- Lid of an upright sheet-metal housing on a screed machine; it also carries the mast of a laser receiver.
- Datum: middle x = 0, outer front face y = 0, y rearward.
- Housing: stainless sheet, 1.5 mm, with three walls, open at the rear. It is 130 mm wide and 132 mm deep outside, with an outer corner radius of 3 mm. The lid rests on its upper edge and must be joined tight and for good.
- Mast holder: a bush with a 78 mm flange that lies against the lid's underside. Its 56 mm neck comes up through the lid at y = 45, and it can be tapped at x = ±33.
- An M4 earth stud is needed at x = -28, y = 99.
- Load: mast, holder and receiver, about 1 kg together, shaken at 50 Hz, and knocks from the side.
- Rain, cement splashes, washing. 150 a year.

A tight, permanent joint to thin stainless walls means welding, so the lid is stainless 304 as well.

Its outline stands 0.5 mm inside the walls' outer faces, at the front and both sides. That leaves a small step along the three walls in which the TIG seam can lie. The corners have a 2.5 mm radius, the housing's 3 mm less the same step, so the seam keeps its width round the bends. At the open rear the edge is flush.

The mast hangs on this sheet alone, so it is 2 mm thick against the walls' 1.5. The bush's broad flange spreads knocks over it from below.

The bush's neck passes through a 56.4 mm hole, and two 4.5 mm holes at x = ±33 take its M4 screws. A third one holds the earth stud.

Everything is laser-cut in one pass, with no bend and no thread. Tumbling takes the burr off before welding.

The part in FreeCAD (millimetres):

```python
"""Cover top. The housing's outer front face, y = 0 in the brief, lies at y = -150 here; z = 0 is the lid's underside."""

import FreeCAD as App
import Part
from FreeCAD import Vector

DOWN = Vector(0, 0, -1)
HANDS = (-1, 1)  # left, right
CLEAR = {3: 3.4, 4: 4.5, 5: 5.5, 6: 6.6, 8: 9}  # ISO 273 medium
COVER_HALF = 65
COVER_FRONT = -150
COVER_REAR = -18
COVER_TOP_T = 2
EARTH_STUD = (-28, -51)
MAST_Y = -105
BUSH_NECK = 56
BUSH_SCREW_X = 33


def level(points, z):
    return [(x, y, z) for x, y in points]


def holes(shape, points, facing, d, depth):
    """Plain holes in a face that looks toward facing; a thread is drawn at its major diameter."""
    return shape.cut([Part.makeCylinder(d / 2, depth, Vector(*p), -facing) for p in points])


half, nose = COVER_HALF - 0.5, COVER_FRONT + 0.5
top = Part.makeBox(2 * half, COVER_REAR - nose, COVER_TOP_T, Vector(-half, nose, 0))
corners = [e for e in top.Edges if e.BoundBox.ZLength > COVER_TOP_T / 2]
top = top.makeFillet(2.5, corners)
top = holes(top, [(0, MAST_Y, 0)], DOWN, BUSH_NECK + 0.4, COVER_TOP_T)
top = holes(top, level([(h * BUSH_SCREW_X, MAST_Y) for h in HANDS] + [EARTH_STUD], 0), DOWN, CLEAR[4], COVER_TOP_T)

result = top
Part.show(result)
```
